This shaft in a clock's strike train turns once for each blow. Outside the front plate it carries two small steel arms that must turn with it and come off for cleaning.

Datum: the front plate's inner face, with plus toward the back plate. The plates are 2.5 mm brass, 27 mm between inner faces. The front pivot hole is 2.0 mm, the rear 1.2 mm. An 80-tooth wheel of module 0.3, set inward by 0.4 module, drives the shaft at +4.4 to +5.2 from 13.5 mm away, at 8:1. A wheel on a collet with a 2.4 mm bore goes on between +21.8 and +26.2. The arms have 1.4 mm square holes and fill -4.0 to -6.7.

Locked, the shaft holds about 1 N mm, which one arm takes on a pin 5 mm out. It starts and stops hundreds of times a week. 300 a year.

The ratio and centres give a pinion of 10 leaves, module 0.3, shifted outward by 0.4 module to suit its wheel. I put it from +1.5 to +5.5, so the driving wheel stays on it with end play. Shaft and leaves are one piece of C45, hardened and ground, because the pivots run in brass for years.

The body is 2.42 mm, pressed into the collet. The rear pivot is 1.15 mm. The front one is 1.95 mm, because it runs on through the plate and becomes the seat of the arms: a 1.4 mm square with nearly full corners fits inside that diameter. The square is 0.015 mm under size, so the arms slide on and off.

It starts at -4.0 with a shoulder for the first arm and stands 1.2 mm past the second. There a 0.63 mm cross hole takes a taper pin, which wedges against the arm's face and pulls out for cleaning.

The model, in FreeCAD:

```python
"""Gathering arbor, drawn along z. The front plate's inner face is at z = -14, and +z runs toward the back plate."""

from math import acos, cos, pi, radians, sin, tan

import FreeCAD as App
import Part
from FreeCAD import Vector


def polar(radius, angle, z):
    return Vector(radius * cos(angle), radius * sin(angle), z)


RUN = 0.05
SHAKE = 0.1
FIT = 0.015
TIGHT = 0.02  # on a pressed shaft
PLATE_T = 2.5
FRONT = -14
GAP = 27
BACK, FACE, REAR = FRONT + GAP, FRONT - PLATE_T, FRONT + GAP + PLATE_T
ARBOR_HOLE = 0.63
NOSE = 1.4
PAST = 1.2
SHIFT = 0.4
LEAF_TIP = 0.8
PINION = (10, 0.3)
STOUT = 1.2
NOSE_HOLE = 2
THICK = 2.4
FRONT_PINION = (-12.5, -8.5)
STEEL_T = 1.5
RACK_T = 1.2
STAR_X = FACE - 3
PALLET_X = STAR_X + STEEL_T
GATHERING_TIP = STAR_X - RACK_T - PAST


def stepped(start, *steps):
    """A turned shape along z: from start, each (diameter, up to)."""
    cylinders = []
    for d, to in steps:
        cylinders.append(Part.makeCylinder(d / 2, to - start, Vector(0, 0, start)))
        start = to
    return cylinders[0].multiFuse(cylinders[1:])


def gear(size, shift, z0, z1, addendum=1):
    """A gear from z0 to z1, with a tooth on +x."""
    n, module = size
    angle, tip = radians(20), module * (n / 2 + addendum + shift)
    root, base = tip - module * (addendum + 1.25), module * n / 2 * cos(angle)
    middle = (root + tip) / 2

    def flank(r, side, k):
        roll = acos(min(1, base / r))
        half = (pi / 2 + 2 * shift * tan(angle)) / n + tan(angle) - angle - tan(roll) + roll
        return polar(r, side * half + 2 * pi * k / n, z0)

    outline = []
    for k in range(n):
        outline += [
            Part.Arc(flank(root, -1, k), flank(middle, -1, k), flank(tip, -1, k)).toShape(),
            Part.LineSegment(flank(tip, -1, k), flank(tip, 1, k)).toShape(),
            Part.Arc(flank(tip, 1, k), flank(middle, 1, k), flank(root, 1, k)).toShape(),
            Part.LineSegment(flank(root, 1, k), flank(root, -1, (k + 1) % n)).toShape(),
        ]
    return Part.Face(Part.Wire(outline)).extrude(Vector(0, 0, z1 - z0))


arbor = stepped(
    GATHERING_TIP,
    (NOSE_HOLE - RUN, FRONT + SHAKE),
    (THICK + TIGHT, BACK - SHAKE),
    (STOUT - RUN, REAR - 3 * SHAKE),
).fuse(gear(PINION, SHIFT, *FRONT_PINION, addendum=LEAF_TIP))

# Four flats on the shaft
flats = NOSE - FIT
length = PALLET_X - GATHERING_TIP
waste = Part.makeCylinder(NOSE, length, Vector(0, 0, GATHERING_TIP)).cut(
    Part.makeBox(flats, flats, length, Vector(-flats / 2, -flats / 2, GATHERING_TIP))
)

# The hole for a taper pin
pin_hole = Part.makeCylinder(
    ARBOR_HOLE / 2,
    2 * NOSE,
    Vector(-NOSE, 0, STAR_X - RACK_T - ARBOR_HOLE / 2),
    Vector(1, 0, 0),
)

result = arbor.cut(waste).cut(pin_hole).removeSplitter()
Part.show(result)
```
